The connector plate on the back of a robot's base must keep out dust and wiping water, yet come off whenever the wiring is serviced. This seal lies between the plate and the cast base. The base has a rebate for it, 1.3 mm deep and 128 × 136 mm outside with 9 mm corners. The rebate is open toward a central opening of 118 × 126 mm with 6 mm corners. Outside the rebate the plate, 4 mm steel, bears directly on the casting. Its ten screws are up to 72 mm apart. Three hundred seals are needed a year.

The plate is held by screws up to 72 mm apart, so a stiff seal could bow it between them. Closed-cell foam needs little force and still shuts out water. I take it 2 mm thick. In the 1.3 mm rebate it is squeezed by 35%, and because the plate seats on metal, that squeeze doesn't depend on how tight the screws are.

The outside is 0.3 mm smaller than the rebate on every side, so the ring drops in without buckling. The inside follows the opening, which leaves a band 4.7 mm wide. All the screws lie outside it, so it needs no holes.

It is one closed ring with no joint to leak, cut by laser from sheet, so there is no die to pay for.

CAD program (CadQuery, mm):

```python
"""Rear gasket."""

import cadquery as cq

REAR_OPENING, REAR_REBATE = (-59, 28, 59, 154), (-64, 23, 64, 159)  # the gasket lies between the two, inside the screws
REAR_GASKET = 2
REBATE_CORNER = 9


def oblong(box, radius, thickness, inset=0):
    a0, b0, a1, b1 = box
    return (
        cq.Workplane("XY")
        .center((a0 + a1) / 2, (b0 + b1) / 2)
        .rect(a1 - a0 - 2 * inset, b1 - b0 - 2 * inset)
        .extrude(thickness)
        .edges("|Z")
        .fillet(radius - inset)
    )


result = oblong(REAR_REBATE, REBATE_CORNER, REAR_GASKET, 0.3).cut(oblong(REAR_OPENING, 6, REAR_GASKET))
```
